- Holds the bearing and seal of a robot's tool flange.
- Datum: the bearing's tool-side face, z away from the tool.
- Crossed roller bearing, 36 mm outside and 8 high, with a split outer ring that must be clamped endwise.
- Shaft seal 24 × 32 × 4 on the tool side. The flange, 40 mm across, turns at z = −5.5.
- The gear housing above has a 36 mm spigot down to z = 8 and a flat shoulder at z = 13. Six M2.5 screws on a 41 mm circle, the first at 30°, reach 5.5 mm below that shoulder.
- A zero gauge needs two 3 H7 holes in the side toward −x, at z = 9.5 and −1.5.
- Worst load: 270 N across the axis, 17 mm beyond the datum.
- Paint and solvent outside. 300 a year.

Bearing and seal must share one axis, so both seats are turned in one chucking from 6061-T6. The bearing seat is 36 mm, the seal seat 32 mm, and the 2 mm step between them carries the outer ring.

The split ring must be clamped. The housing therefore ends at z = 12.8, 0.2 mm short of the shoulder above it. When the screws are tightened, the spigot presses on the ring before the faces meet. The gap therefore stays open, and the whole end face must be bedded in solvent-proof flange sealant to keep paint and solvent out. The top 4.8 mm of the 36 mm bore centres on that spigot.

The outside is 46 mm, which gives a 5 mm wall. Six blind M2.5 threads fit in it with 1.25 mm of metal on each side. The housing reaches down to z = −5 and clears the flange by 0.5 mm. The two gauge holes are blind and lie between threads, so they open no leak. The outside is painted.

The part in CadQuery (millimetres):

```python
"""Output housing. The origin is the wrist's centre, on the flange's axis; the brief's datum lies at z = -67 here, and z points the same way."""

import cadquery as cq

LEAD = 0.5  # lead-in chamfer of bores and spigots
PITCH = {2: 0.4, 2.5: 0.45, 3: 0.5, 4: 0.7, 5: 0.8, 6: 1, 8: 1.25}

STEP_D = 46
STEP_Z = (-72, -54)
ROLLER, ROLLER_Z, SEAL6 = (20, 36, 8), -67, (24, 32, 4)  # crossed roller ring and lip seal
NIP = 0.2  # gap left between this housing and the gear housing's shoulder, so that the screws clamp the bearing's outer ring
SCREW_D, SCREW_LENGTH, SCREW_GRIP = 2.5, 12, 6.5 + NIP  # thread, length, length through the clamped pieces
SCREW_PCD, SCREW_COUNT = 41, 6
ZERO_D, ZERO_DEEP, ZERO_DRILL = 3, 2.5, (2.8, 3)  # as reamed; diameter and depth as drilled
ZERO_Z = (-57.5, -68.5)

top = STEP_Z[1] - NIP
pitch = PITCH[SCREW_D]
thread = SCREW_LENGTH - SCREW_GRIP + 2 * pitch

OUTPUT_HOUSING = [
    (SEAL6[1] / 2, STEP_Z[0]),
    (STEP_D / 2, STEP_Z[0]),
    (STEP_D / 2, top),
    (ROLLER[1] / 2, top),
    (ROLLER[1] / 2, ROLLER_Z),
    (SEAL6[1] / 2, ROLLER_Z),
]

housing = (
    cq.Workplane("XZ")
    .polyline(OUTPUT_HOUSING)
    .close()
    .revolve(360, (0, 0, 0), (0, 1, 0))
    .faces("<Z")
    .edges()
    .chamfer(LEAD)
    .faces(">Z")
    .edges(cq.selectors.RadiusNthSelector(0))
    .chamfer(LEAD)
)

# Blind threads, with the tap drill two pitches deeper
for d, deep in ((SCREW_D, thread), (SCREW_D - pitch, thread + 2 * pitch)):
    holes = (
        cq.Workplane("XY", origin=(0, 0, top))
        .polarArray(SCREW_PCD / 2, 180 / SCREW_COUNT, 360, SCREW_COUNT)
        .circle(d / 2)
        .extrude(-deep)
    )
    housing = housing.cut(holes)

# Zero holes, drilled and reamed from the -x side
d, deep = ZERO_DRILL
for z in ZERO_Z:
    room = (
        cq.Workplane("XZ", origin=(-STEP_D / 2, 0, z))
        .polyline([
            (-1, 0),
            (-1, ZERO_D / 2),
            (ZERO_DEEP, ZERO_D / 2),
            (ZERO_DEEP, d / 2),
            (deep, d / 2),
            (deep + 0.3 * d, 0),
        ])
        .close()
        .revolve(360, (0, 0, 0), (1, 0, 0))
    )
    housing = housing.cut(room)

result = housing
```
